Design the small wheel that trails under the tail of a 6.7 kg robotic mower. It runs in a swivelling fork.

The axle is 6 mm, 27 mm above the ground. The fork leaves 27.2 mm between its legs there, and its crown is 31 mm above the axle. Two sealed ball bearings, 6 x 13 x 5 mm, carry the wheel, with a 1.5 mm spacer ring between each bearing and its leg.

It normally carries about 13 N. When the owner sets the mower down tail first, it takes the full 66 N. It must swivel easily on grass without digging in, and lives in wet clippings and soil. 20,000 are needed each year.

The height of the axle sets the diameter at 54 mm, and the fork less two spacers sets the width at 24 mm. I use moulded PP-GF30, which is stiff and doesn't swell in wet grass, so the bearing seats keep their size.

The tread is crowned: its radius falls from 27 mm in the middle to 25.2 mm at the edges. It turns on its middle when the fork swivels, and the edges don't dig in. A solid tread that wide would sink and warp, so hub and rim are joined by one 3.2 mm web.

The bearings sit flush with the sides, with their middles 19 mm apart, which resists tipping. Each seat is 13.06 mm wide with six small ribs that close it to 12.8 mm. The ribs yield as the bearing goes in, so the grip doesn't depend on the mould's last hundredths. The mould parts round the middle of the tread and needs no slides.

CAD program (build123d, mm):

```python
"""Caster wheel, drawn lying on its side: the axle runs along z, and z = 0 is the middle of the tread."""

import math
from build123d import *

SEAT_PLAY, RIB_GRIP = 0.06, 0.2  # a moulded seat is wider than its bearing, its crush ribs narrower
UP = (0, 0, 1)
DOWN = (0, 0, -1)
CASTER_R = 27
CASTER_WIDTH = 24
CASTER_WEB = 3.2
BEARING_686 = (6, 8.2, 13, 5)


def sin(degrees):
    return math.sin(math.radians(degrees))


def cos(degrees):
    return math.cos(math.radians(degrees))


def tan(degrees):
    return math.tan(math.radians(degrees))


def polar(radius, degrees):
    return radius * cos(degrees), radius * sin(degrees)


def peg(at, d, length, way=UP, draft=0):
    """A round boss or hole that has diameter d where it begins and widens by the draft along its way."""
    plane = Plane(at, z_dir=way)
    return Solid.make_cone(d / 2, d / 2 + length * tan(draft), length, plane) if draft else Solid.make_cylinder(d / 2, length, plane)


def crush_ribs(d, z0, z1):
    """Six ribs in the seat of a bearing of diameter d; they yield, so that the grip outlasts the scatter of the moulding."""
    r = (d - RIB_GRIP) / 2 + 0.8
    return [peg((*polar(r, 30 + 60 * k), z0), 1.6, abs(z1 - z0), UP if z1 > z0 else DOWN) for k in range(6)]


half, seat, width = CASTER_WIDTH / 2, BEARING_686[2] + SEAT_PLAY, BEARING_686[3]
side = [(seat / 2 - 0.9, half - width), (seat / 2, half - width), (seat / 2, half - 0.4), (seat / 2 + 0.4, half), (seat / 2 + 2.8, half), (seat / 2 + 3, CASTER_WEB / 2),
        (CASTER_R - 3.7, CASTER_WEB / 2), (CASTER_R - 3.5, half), (CASTER_R - 1.8, half)]
with BuildPart() as wheel:
    with BuildSketch(Plane.XZ):
        with BuildLine():
            Polyline(*[(r, -z) for r, z in reversed(side)], (seat / 2 - 1, 0), *side)
            ThreePointArc((CASTER_R - 1.8, half), (CASTER_R, 0), (CASTER_R - 1.8, -half))
        make_face()
        fillet([corner for corner in vertices() if 0 < abs(corner.Y) < CASTER_WEB and corner.X > seat / 2], CASTER_WEB / 2)
    revolve(axis=Axis.Z)
    add([rib for side in (1, -1) for rib in crush_ribs(BEARING_686[2], side * (half - width - 0.5), side * (half - 0.8))])

result = wheel.part
```
